- Cross-member of a camera gimbal. A pair, 17 mm apart, joins two side tubes to the roll motor in the middle. Datum: roll axis, x across, y up.
- Side tubes: 25 mm, running fore and aft at x = ±151 mm. A strap closes over the outside of each, with M3 screws along x at y = ±21 mm.
- In the rear rib, a 3 mm dowel at each tube, along x, sets the tube's length and turn. It stands 1.5 mm into the tube.
- Middle: round spacers 46 mm across, one between the ribs and one behind the rear rib, with M3 screws on a 38 mm circle, on the axes.
- A cable bundle 9 mm across passes through the front rib at x = -114 mm, y = 9 mm, turns inward between the ribs, and passes through the centre of the rear rib in an 18 mm bush. An aerial lead passes through the rear rib at x = 118 mm, y = 0.
- A 3 g landing pushes each tube up or down with as much as 0.6 kN.
- The motor has to turn it, so mass far from the axis hurts.
- 100 a year, both of a pair alike.

The rib is a beam held in the middle and loaded at its ends, so it is deepest at the centre: 72 mm there, and 50 mm at the tubes. I mill it 6 mm thick from 6061-T6 plate, and drill the holes in its edges in a jig.

Three windows on each side turn it into a truss and take mass off the turning arms. Bending in the windowed part is highest at x = 28 mm, beside the spacer. There 0.6 kN × 123 mm is 74 N m, carried by two chords 61 mm apart. The thinner chord has 52 mm², so it sees about 23 MPa.

Each end is a half-round seat that stops 1.2 mm short of the tube's middle, so the strap can pull the tube home. The strap's threads are 7 mm long. Each dowel hole is 8.5 mm deep from the seat, which leaves 1.5 mm of a 10 mm dowel standing into the tube.

CAD program (CadQuery, mm):

```python
"""Roll rib. Here y points down as fitted, so the wide ends of the outer windows lie uppermost, where the cable bundle passes."""

import math
import cadquery as cq

SIDES = (1, -1)
PITCH = {2.5: 0.45, 3: 0.5, 4: 0.7, 5: 0.8, 6: 1, 6.35: 1.27, 8: 1, 17: 1}
CLEAR = {2.5: 2.9, 3: 3.4, 4: 4.5, 5: 5.5, 6.35: 6.8}
DOWEL_D = 3
DOWEL_REACH = 1.5
TUBE_D = 25
HOUSING_Z = 6
CAP_TOP = 46
FLANGE_BOLT_R = 19
PILOT_D = 18
DRIVE_MID = (HOUSING_Z + CAP_TOP) / 2
TILT_X = 125
SIDE_X = TILT_X + DRIVE_MID
RIB_T = 6
RIB_H = 36
RIB_END_H = 25
STRAP_BOLT = 21
RIB_END = SIDE_X - 1.2


def mirrored(half):
    """The whole outline from the points on one side of the x axis."""
    return [*half, *((x, -y) for x, y in reversed(half) if y)]


def bore(x, y, steps):
    """A pointed bore from the end at x towards the middle; steps are (diameter, depth reached)."""
    s = -1 if x > 0 else 1
    points, start = [(0, 0)], 0
    for d, depth in steps:
        points += [(s * start, d / 2), (s * depth, d / 2)]
        start = depth
    tip = steps[-1][0] / 2 / math.tan(math.radians(59))
    points.append((s * (start + tip), 0))
    return (
        cq.Workplane("XY", origin=(x, y, RIB_T / 2))
        .polyline(points)
        .close()
        .revolve(360, (0, 0), (1, 0))
    )


RIB_WINDOWS = [[(28, 24), (28, -27), (66, -23)], [(40, 27), (76, -18), (108, 20)], [(87, -21), (127, -18), (127, 15), (118, 15)]]

rib = (
    cq.Workplane("XY")
    .polyline(mirrored([(-RIB_END, RIB_END_H), (-24, RIB_H), (24, RIB_H), (RIB_END, RIB_END_H)]))
    .close()
    .extrude(RIB_T)
    .faces(">Z")
    .workplane(origin=(0, 0, 0))
    .hole(PILOT_D)
    .polarArray(FLANGE_BOLT_R, 0, 360, 4)
    .hole(CLEAR[3])
    .pushPoints([(s * SIDE_X, 0) for s in SIDES])
    .hole(TUBE_D)
)

for points in RIB_WINDOWS:
    for s in SIDES:
        window = (
            cq.Workplane("XY")
            .polyline([(s * x, y) for x, y in points])
            .close()
            .extrude(RIB_T)
            .edges("|Z")
            .fillet(3.5)
        )
        rib = rib.cut(window)

# Dowel holes in the tube seats and tapped strap holes in the ends
for s in SIDES:
    rib = rib.cut(bore(s * (SIDE_X - TUBE_D / 2 + 0.5), 0, [(DOWEL_D, 10.5 - DOWEL_REACH)]))
    for y in (STRAP_BOLT, -STRAP_BOLT):
        rib = rib.cut(bore(s * RIB_END, y, [(3, 7), (3 - PITCH[3], 7 + 3 * PITCH[3])]))

result = rib
```
